- One of two blades of a helicopter's tail rotor, which balances the main rotor's torque.
- Mounting: a flat pad, 4.4 mm wide, with a 1.7 mm hole 13 mm from the tail shaft. The blade lies against it on one M1.6 screw and folds in a strike. The head of the holder's pivot screw, 3.8 mm across, ends 9.6 mm from the shaft.
- Reach: no farther than 60 mm from the shaft, to stay clear of the main rotor.
- Work: 0.37 N of thrust from the pair in steady flight, twice that at times; pitch 0 to 31 degrees; 8,000 rpm.
- It clips grass and furniture, and should be cheap to replace.
- 8,000 a year plus spares.

At 8,000 rpm weight matters more than thrust, so the blade is thin: 1.2 mm along the middle, falling at the edges to about 0.8 mm near the root and 1 mm at the tip. It weighs about 0.8 g, centred 32 mm out, and pulls 0.0008 x 0.032 x 838² = 18 N. Beside the screw hole that makes about 3 MPa.

The tip reaches 52 mm, 53 mm at its corner, inside the 60 mm allowed. The chord narrows from about 19 mm to 14.5 mm. The root end stops 10.4 mm from the shaft, and its corners are rounded, so it clears the pivot screw's head as the blade folds.

It has no twist or camber. The two faces are alike, and the mould simply parts on the chord plane, fed at the root. Blunt edges fill well.

Unfilled PA6 gives in a knock where a stiffer, filled grade would snap.

The model, in CadQuery:

```python
"""Tail blade. The origin is the root screw; span along x, leading edge toward -y."""

import cadquery as cq

TAIL_R = 52
TAIL_ROOT_R = 13
TAIL_BLADE_T = 1.2

tip, half = TAIL_R - TAIL_ROOT_R, TAIL_BLADE_T / 2

# arcs leave the flat middle tangentially; half the thickness falls to 0.35 at the section's ends, which the plan trims off
drop = half - 0.35
lead_r = ((7 - 2.6) ** 2 + drop**2) / (2 * drop)
trail_r = ((13 - 2.6) ** 2 + drop**2) / (2 * drop)

blade = (
    cq.Workplane("YZ")
    .workplane(offset=-5)
    .moveTo(-2.6, half)
    .lineTo(2.6, half)
    .radiusArc((13, 0.35), trail_r)
    .lineTo(13, -0.35)
    .radiusArc((2.6, -half), trail_r)
    .lineTo(-2.6, -half)
    .radiusArc((-7, -0.35), lead_r)
    .lineTo(-7, 0.35)
    .radiusArc((-2.6, half), lead_r)
    .close()
    .extrude(tip + 10)
)

plan = (
    cq.Workplane("XY")
    .polyline([(-2.6, -2.4), (6, -6.5), (tip, -5), (tip, 9.5), (9, 12.5), (5.5, 6), (-2.6, 2.4)])
    .close()
    .extrude(2, both=True)
    .edges("|Z")
    .fillet(1.5)
    .cut(cq.Workplane("XY").circle(0.85).extrude(2, both=True))
)

result = blade.intersect(plan)
```
